Two of these hang from the steel lid of a benchtop centrifuge, and a sprung hook catches each one to lock the lid. Heights are from the underside of the 3 mm lid plate, which has a 15.2 x 3.2 mm slot for the part and 15 mm of free space above it: the part passes a 19 mm rubber-lined hole 5 mm down, pushes the hook aside as it descends, and is caught by a nose 3 mm wide and 8 mm high that swings in from the front with its catching face 24 mm down and needs 0.2 mm of play to drop in, while the hook's body lies 36 mm down. With 3,000 needed a year, each must carry 276 N upward pull on the lid alone, in case the other hook takes none, and resist rubbing, spilled samples and 70% ethanol.

A pull on the lid should load this part in a straight line and not hang on a weld. So it is a flat T, dropped through the slot from above. Its 25 mm head rests on the plate with about 5 mm at each side, and welding only keeps it there.

I cut it by laser from 3 mm stainless 304. The hook rubs on it at every closing, and this steel doesn't depend on a coating to resist rust.

The eye is 7 x 14 mm. That leaves the 3 mm nose 2 mm at each side, and height to swing in. The bar under the eye has its top 24.2 mm below the plate, which gives the 0.2 mm of play. It is 6 mm high, so the tip ends 5.8 mm above the hook's body.

The two 4 x 3 mm webs beside the eye see 276 / 24 = 11.5 MPa. The bar bends at 276 x 7 / 4 / (3 x 6² / 6) = 27 MPa. Both are low for 304.

The part in build123d (millimetres):

```python
"""Striker. Hangs through a slot in the lid plate by its shoulders, so that it is loaded in line."""

from build123d import *

LID_Z = 276
ARMOUR = 3  # thickness of the lid plate
LOCK_Z = 220
NOSE_R = 32
STRIKER_W = 15
STRIKER_T = 3
BAR_H = 6
EYE = (7, 14)
CATCH_PLAY = 0.2  # the undercut noses swing in over the strikers' bars, which then rise against them

tip = LOCK_Z + NOSE_R - CATCH_PLAY - BAR_H - LID_Z
with BuildPart() as striker:
    with BuildSketch(Plane.XZ) as blank:
        with Locations((0, ARMOUR)):
            Rectangle(STRIKER_W + 10, 6, align=(Align.CENTER, Align.MIN))
            Rectangle(STRIKER_W, ARMOUR - tip, align=(Align.CENTER, Align.MAX))
        fillet(blank.vertices().group_by(Axis.Y)[0], 2)
        with Locations((0, tip + BAR_H)):
            RectangleRounded(*EYE, 1, align=(Align.CENTER, Align.MIN), mode=Mode.SUBTRACT)
    extrude(amount=STRIKER_T / 2, both=True)

result = striker.part
```
